When a delivery robot stands still, a solenoid's spring throws a bolt over its rocking suspension arm, so that the body cannot nod far. The solenoid must not take the arm's push. This part does, and carries the solenoid. Datum: base plate surface, under the bolt's axis; mm.

- Bolt: 9.9 in diameter, level, axis at height 28.5. It stands 19 out of the solenoid's face when thrown and 14 when drawn.
- The solenoid's face belongs 15 from the arm's side face. It has M3 threads 13 above and 13 below the axis.
- The base plate has two 5.5 holes, 18 apart across the bolt's direction, 9 from the arm's side face.
- The arm needs at least 1 of free air.
- Worst push: half of 70 kg on one front castor, with its wheel swivelled 20 ahead of its stem, as after backing: 343 N × (85 + 20) / 65 = 554 N upward on the bolt's tip.
- 4,000 a year; dusty floor air.

The bolt needs a guide close to the arm. I use a block of aluminium bar 12 mm thick between solenoid and arm. It ends 3 mm from the arm, room enough for low screw heads. The thrown bolt then overlaps the arm by 4 mm, and the drawn one clears it by 1.

The bore is reamed to 10 mm, 0.1 over the bolt, and chamfered at both ends. It takes the push along 12 mm, so the solenoid only moves the bolt.

The push acts about 11 mm from the block's middle and tries to tip it about its far edge: 554 N × 17 / 6 = 1.6 kN on two M5 screws from below. Their threads are 12 mm deep.

The block is 30 mm wide and 46 high, which leaves 4.5 mm above the upper solenoid screw's centre. Two 3.4 mm holes let those screws through from the arm's side. It is sawn, drilled in a jig and tumbled.

The part in build123d (millimetres):

```python
"""Catch block. Its reamed bore takes the arm's push off the solenoid."""

from build123d import *

PLATE = 6  # thickness of the base plate
CLEAR = {3: 3.4, 4: 4.5, 5: 5.5, 6: 6.6, 8: 8.4, 10: 10.5}  # clearance holes
END_TAP = {4: (3.3, 9, 12), 5: (4.2, 12, 15), 6: (5, 15, 19)}  # tap drill, depth of thread and of hole
BORE_CHAMFER = 0.4
SIDES = (-1, 1)
CASTOR_H = 90
CHASSIS_Z = CASTOR_H
CHASSIS_TOP = CHASSIS_Z + PLATE
BLOCK_T = 12
BLOCK_W = 30
BLOCK_PITCH = 18
CATCH_BLOCK_H = 46
CATCH_Z = 124.5
LATCH_PITCH = 26
BOLT_D = 10
UP = (0, 0, 1)
ON = (Align.CENTER, Align.CENTER, Align.MIN)


def beside(x):
    """The plane (y, z) at x; it faces +x."""
    return Plane.YZ.offset(x)


def circles(plane, spots, d):
    with BuildSketch(plane) as sketch:
        with Locations(*spots):
            Circle(d / 2)
    return sketch.sketch


def drill(plane, spots, d, reach=500):
    extrude(circles(plane, spots, d), reach, both=True, mode=Mode.SUBTRACT)


def facing(point, way, x_dir=None):
    return Plane(origin=point, x_dir=x_dir, z_dir=way).location


CATCH_BORE_Z = CATCH_Z - CHASSIS_TOP


def tapped_end(mouth, way, d):
    core, thread, hole = END_TAP[d]
    with Locations(facing(mouth, way)):
        Cylinder(d / 2, thread, align=ON, mode=Mode.SUBTRACT)
        Cylinder(core / 2, hole, align=ON, mode=Mode.SUBTRACT)


def bar_block(high):
    """A length of flat bar with two tapped holes in the end that it stands on."""
    with BuildPart() as block:
        Box(BLOCK_T, BLOCK_W, high, align=ON)
        for s in SIDES:
            tapped_end((0, s * BLOCK_PITCH / 2, 0), UP, 5)
    return block.part


with BuildPart() as block:
    add(bar_block(CATCH_BLOCK_H))
    drill(beside(0), [(0, CATCH_BORE_Z)], BOLT_D)
    chamfer(block.edges(Select.LAST).filter_by(GeomType.CIRCLE), BORE_CHAMFER)
    drill(beside(0), [(0, CATCH_BORE_Z + s * LATCH_PITCH / 2) for s in SIDES], CLEAR[3])

result = block.part
```
